The bell of a wind-up timer needs its own small store of energy, 200,000 a year. Winding turns an arbor by up to 0.97 of a turn, and this spring must then drive it back for the length of the ring.

It works round the arbor's axis between a plastic arbor of radius 4.5 and a fixed pocket of inside radius 10.7. Taking the pocket's floor as z = 0, a wheel turns above z = 2.5, and the arbor's hook slot ends at z = 1.85. Both slots offer a rounded edge of 0.8 mm radius for a hook, and face the same way once a turn.

The torque must be at least 2.2 N mm at the end of the ring, and at most 5.5 N mm fully wound, or a clutch elsewhere loses its margin. The arbor can be given a preload of about one turn at assembly. Kitchens are humid, and the spring cannot be reached for oiling.

A flat spiral fits this low, ring-shaped space. I coil it from stainless spring steel 301, which needs no plating in a humid kitchen.

The strip is 0.2 × 1.5 mm. Ten turns at 0.6 mm pitch fill the space from radius 4.6 to 10.6 and leave 0.4 mm between coils before winding. Wound, the coils do rub: with preload and a full wind the same length makes twelve turns, which shrinks the gaps to about 0.1 mm, and the outer hook pulls from one side only, which presses the coils together. The length is 2π × 7.6 × 10 = 478 mm, which gives 2.5 N mm for each turn of winding. One turn of preload therefore leaves 2.5 N mm at the end of the ring, and a full wind brings it to 5.0, both before friction.

At the end of the ring the hook, at radius 11.5, pulls with 2.5 / 11.5 = 0.22 N, and the coils rub at a mean radius of about 7 mm. Dry, at a friction coefficient of 0.3, that costs roughly 0.3 × 0.22 × 7 = 0.46 N mm and leaves 2.0, short of the 2.2 needed. Greased, at 0.1, it costs 0.15 and leaves 2.35, and it adds 0.3 to a full wind, which makes 5.3. So the spring must be greased at assembly, with a silicone grease with PTFE, which does not attack the plastic. Bending stress is at most 6 × 5.3 / (1.5 × 0.2²) = 530 MPa, modest for this strip.

Each end is bent into a hook of 0.8 mm inside radius, four strip thicknesses, to lie on the slots' rounded edges. Ten whole turns bring both hooks to the same side. The width of 1.5 mm stays inside the arbor's slot and clear of the wheel.

CAD program (OpenSCAD, mm):

```openscad
// Alarm spring.

$fn = 192;

STRIP = 0.2;
COIL_PITCH = 0.6;
CORE_R = 4.5;
HOOK_R = 0.9;
HOOK_L = 0.6;
ALARM_TURNS = 10;
ALARM_W = 1.5;

function coil_r(turns) = CORE_R + STRIP / 2 + turns * COIL_PITCH;

turns = ALARM_TURNS;
width = ALARM_W;

start = coil_r(0);
end = coil_r(turns);

// Points of an arc from angle a0 to a1, without its first point
function arc(x, y, r, a0, a1) =
    let (n = ceil($fn * abs(a1 - a0) / 360))
    [for (i = [1 : n])
        let (a = a0 + (a1 - a0) * i / n)
        [x + r * cos(a), y + r * sin(a)]];

function reverse(pts) = [for (i = [len(pts) - 1 : -1 : 0]) pts[i]];

// One face of the strip, d outward from its centreline
function face(d) = concat(
    [[start - HOOK_R, -HOOK_R - d]],
    arc(start - HOOK_R, 0, HOOK_R + d, -90, 0),
    [for (k = [0 : 2 * turns - 1])
        let (side = k % 2 == 0 ? -1 : 1,
             a0 = k % 2 == 0 ? 0 : 180)
        each arc(side * COIL_PITCH / 4, 0, coil_r((k + 0.5) / 2) + d, a0, a0 + 180)],
    arc(end + HOOK_R, 0, HOOK_R - d, 180, 90)
);

module leg() {
    polygon(concat(
        face(STRIP / 2),
        // rounded outer end
        [[end + HOOK_R + HOOK_L, HOOK_R - STRIP / 2]],
        arc(end + HOOK_R + HOOK_L, HOOK_R, STRIP / 2, -90, 90),
        reverse(face(-STRIP / 2)),
        // rounded inner end
        [[start - HOOK_R - HOOK_L, -HOOK_R + STRIP / 2]],
        arc(start - HOOK_R - HOOK_L, -HOOK_R, STRIP / 2, 90, 270)
    ));
}

linear_extrude(height = width)
    leg();
```
